Two upright steel plates carry the bearings of a swinging lever in an exercise machine. A part is needed to hold the plates apart at the lever's axle and to keep cables and fingers off the turning shaft.

- The plates are 4 mm thick, and their inner faces are 144 mm apart.
- Each has a 45 mm round hole on the axle's line.
- The axle between them is 30 mm in diameter and turns to and fro through 30°. Don't touch it.
- A motor bracket passes nearby: stay within 28 mm of the axle's line.
- The left bearing pushes its plate with about 4 kN in the plate's own plane. The right one gets far less, so the plates tend to shift against each other.
- The part is joined permanently to both plates before painting.
- 120 a year.

A round tube does both jobs: it spaces the plates and encloses the shaft. I take S235 tube, 50 mm outside with a 2.5 mm wall, sawn square to 144 mm. Its 45 mm bore continues the plates' holes, so its whole end face bears on the plate and a weld can run round the outside.

The 30 mm axle keeps 7.5 mm of air all round. The outside radius of 25 mm leaves 3 mm to the limit set by the motor bracket.

If this tube alone had to stop the plates shifting, it would bend by 4,000 N × 72 mm = 288 N m at each end. With a section modulus of 4,220 mm³, that is 68 MPa, so mild steel is enough. Nothing bears on the bore, so it needs no machining.

CAD program (build123d, mm):

```python
"""Axle tube. Ties the cheeks together between the lever's bearings, and shields the axle."""

from build123d import *

LOW = (Align.CENTER, Align.CENTER, Align.MIN)
CHEEK_X = 72
AXLE_TUBE_D, AXLE_TUBE_WALL = 50, 2.5


def round_bar(diameter, start, end, mode=Mode.ADD):
    """A cylinder along z."""
    with Locations((0, 0, start)):
        Cylinder(diameter / 2, end - start, align=LOW, mode=mode)


def bore(diameter, start, end):
    round_bar(diameter, start, end, Mode.SUBTRACT)


with BuildPart() as tube:
    round_bar(AXLE_TUBE_D, -CHEEK_X, CHEEK_X)
    bore(AXLE_TUBE_D - 2 * AXLE_TUBE_WALL, -CHEEK_X, CHEEK_X)

result = tube.part
```
